- Carries the last shaft of a robot's tool-roll drive, so that shaft, bearings and bevel gear can be set up on the bench and go into the wrist as a unit.
- Datum: the point where the bevel gears' axes cross, measured along the shaft.
- Wrist body, aluminium: bore 54 H7 from 38 to 80, face at 80 with four M5 threads on a 66 circle, then an 80 recess as far as 99.
- Two ball bearings 20 × 42 × 12: one begins at 40, the other ends at 90.
- End play of the shaft is set to 0.02–0.07 and should hold through a 50 °C rise.
- Bevel tooth force: 850 N at about 20 from the datum.
- 400 a year, running in grease.

The gear overhangs, so one bearing sits at each end of the sleeve. With their centres at 46 and 84, the front one takes 850 × (84 − 20) / 38 = 1.4 kN.

The sleeve is C45, turned from hollow bar. Steel grows with the bearings and shaft. Over the 26 mm between the bearings, aluminium would close the end play by about 26 × 12 × 10⁻⁶ × 50 = 0.016 mm, a third of the band allowed.

A 37 mm land between the two 42 mm seats gives each outer ring a 2.5 mm shoulder. The outside is 0.02 mm under the wrist's bore, because this fit sets the mesh of the bevel gears.

The 10 mm flange is 78 mm across and locates on the wrist's face. Its four M5 heads are sunk 5.5 mm, clear of the reducer that follows.

CAD program (OpenSCAD, mm):

```openscad
// Nose cartridge.

$fn = 192;
eps = 0.01;

LEAD_IN = 0.5;
CLOSE_PLAY = 0.02;  // off a spigot that sets a pair of gears
CLEAR = 5.5;  // M5
COUNTER = [9.5, 5.5];  // diameter, depth

NOSE_D = 54;
NOSE_FLANGE_D = 78;
NOSE_PCD = 66;
NOSE = [40, 80, 90];  // the J6 input shaft's cartridge: nose, flange's seat and back

bearing_d = 42;
land_d = 37;
width = 12;

// The sleeve's section (radius, z), with a lead-in on each corner that stands out.
module section() {
    nose = NOSE[0];
    flange = NOSE[1];
    back = NOSE[2];
    r = (NOSE_D - CLOSE_PLAY) / 2;
    flange_r = NOSE_FLANGE_D / 2;
    bearing_r = bearing_d / 2;
    land_r = land_d / 2;

    polygon([
        // outside
        [r - LEAD_IN, nose],
        [r, nose + LEAD_IN],
        [r, flange],
        [flange_r - LEAD_IN, flange],
        [flange_r, flange + LEAD_IN],
        [flange_r, back - LEAD_IN],
        [flange_r - LEAD_IN, back],
        // inside
        [bearing_r + LEAD_IN, back],
        [bearing_r, back - LEAD_IN],
        [bearing_r, back - width],
        [land_r + LEAD_IN, back - width],
        [land_r, back - width - LEAD_IN],
        [land_r, nose + width + LEAD_IN],
        [land_r + LEAD_IN, nose + width],
        [bearing_r, nose + width],
        [bearing_r, nose + LEAD_IN],
        [bearing_r + LEAD_IN, nose]
    ]);
}

// A counterbored screw hole through the flange, down from z = 0.
module screw_hole(depth) {
    translate([0, 0, -depth - eps])
        cylinder(d = CLEAR, h = depth + 2 * eps);
    translate([0, 0, -COUNTER[1]])
        cylinder(d = COUNTER[0], h = COUNTER[1] + eps);
}

difference() {
    rotate_extrude() section();

    for (k = [0 : 3])
        rotate([0, 0, 45 + 90 * k])
            translate([NOSE_PCD / 2, 0, NOSE[2]])
                screw_hole(NOSE[2] - NOSE[1]);
}
```
